This is the moving half of a folding joint in a drone's rotor arm. The datum is the parting face, x = 0, on the arm's axis, with x running outward.

- Arm tube: 22 × 1 mm, starting at x = 21, with a 3.3 mm hole in its −y side at x = 46.
- Fixed half: a flat face 28.2 mm across at x = 0.
- Link: 7.8 mm thick, on a 3 × 16 mm dowel parallel to z at x = 4, y = 9; it reaches to x = 7.3. Retaining compound holds the dowel in this part, and the link turns on it.
- Union nut: M30 × 1.5 internal thread from x = 10.5 to 17.5. It pulls the faces together and must slide off past x = 0.
- Wires: a 9 mm wrapped bundle on the axis, which bends as the arm folds.

The arm swings 98° toward +y. The rotor lifts 41 N at x = 383. The joint works outdoors in spray. We need 80 a year.

Lift puts 41 N × 383 mm = 15.7 N·m on the face, so the nut and face carry it and the dowel only guides. I turn the part from 6061-T6 bar. The head is 28.2 mm, just under the 28.4 mm core of the nut's thread, so the nut slides off over it. The M30 thread stands behind the head, from 10.5 to 18 mm.

The tube is bonded in a 22.1 mm socket 36 mm deep, with a rivet through the hole at 46. The socket's wall is 1.45 mm, and where the tube ends it sees 14.8 N·m / 597 mm³ = 25 MPa.

A 7.9 mm slot takes the link. The corner beside it is rounded 4 mm about the dowel, with a flat at y = 12, so that the head rolls clear of the fixed half. The 11 mm wire bore has a 1.5 mm radius at its mouth.

CAD program (OpenSCAD, mm):

```openscad
// Fold tip.

$fn = 96;

TUBE_D = 22;
SEAT_D = TUBE_D + 0.1;  // bore of the bonded socket
LEAD_IN = 0.5;
RIVET_HOLE = 3.3;
SLEEVE_D = 25;
TIP_END = 57;
TIP_RIVET = 46;
TIP_FLOOR = 21;
ROOT_HOLLOW_D = 18;
FOLD_BORE = 11;
MOUTH_R = 1.5;
HEAD_D = 28.2;
DRILL_POINT = 0.3;  // length of a drill's cone, in diameters
LOCK_THREAD = 30;
THREAD_FROM = 10.5;
THREAD_TO = 18;
LOCK_D = 35;
HINGE_X = 4;
HINGE_Y = 9;
PIN_HOLE = 3.05;
TIP_FLAT = 12;  // lets the tip swing
SLOT_W = 7.9;
SLOT_DEPTH = 8.5;
eps = 0.01;

FUNNEL_L = DRILL_POINT * (ROOT_HOLLOW_D - FOLD_BORE);

// Profiles as [x, radius]
TIP_OUTSIDE = [
    [0, HEAD_D / 2 - 0.3],
    [0.3, HEAD_D / 2],
    [THREAD_FROM, HEAD_D / 2],
    [THREAD_FROM + 0.8, LOCK_THREAD / 2],
    [THREAD_TO, LOCK_THREAD / 2],
    [THREAD_TO + 2, SLEEVE_D / 2],
    [TIP_END - 0.3, SLEEVE_D / 2],
    [TIP_END, SLEEVE_D / 2 - 0.3]
];
TIP_INSIDE = [
    [TIP_END, SEAT_D / 2 + LEAD_IN],
    [TIP_END - LEAD_IN, SEAT_D / 2],
    [TIP_FLOOR, SEAT_D / 2],
    [TIP_FLOOR, ROOT_HOLLOW_D / 2],
    [TIP_FLOOR - FUNNEL_L, FOLD_BORE / 2]
];
// The rounded edge of the wire bore at the parting face
MOUTH = [
    for (i = [0 : $fn / 4])
        let (a = i * 360 / $fn)
        [MOUTH_R * (1 - sin(a)), FOLD_BORE / 2 + MOUTH_R * (1 - cos(a))]
];

module body() {
    rotate([0, 90, 0])
        rotate_extrude()
            polygon([for (p = concat(TIP_OUTSIDE, TIP_INSIDE, MOUTH)) [p[1], p[0]]]);
}

// rounded about the hinge pin, with a flat that clears the fixed half when the arm is folded
module hinge_relief() {
    linear_extrude(height = 2 * LOCK_D, center = true) {
        difference() {
            translate([-eps, HINGE_Y])
                square([THREAD_FROM + eps, LOCK_D]);
            translate([HINGE_X, HINGE_Y]) {
                circle(HINGE_X);
                square([THREAD_FROM, HINGE_X]);
            }
        }
        translate([-eps, TIP_FLAT])
            square([THREAD_FROM + eps, LOCK_D]);
    }
}

difference() {
    body();
    hinge_relief();

    // Hinge slot
    translate([-eps, 0, -SLOT_W / 2])
        cube([SLOT_DEPTH + eps, LOCK_D, SLOT_W]);

    // Hinge pin
    translate([HINGE_X, HINGE_Y, 0])
        cylinder(h = 2 * LOCK_D, d = PIN_HOLE, center = true);

    // Rivet, through one wall
    translate([TIP_RIVET, 0, 0])
        rotate([90, 0, 0])
            cylinder(h = LOCK_D, d = RIVET_HOLE);
}
```
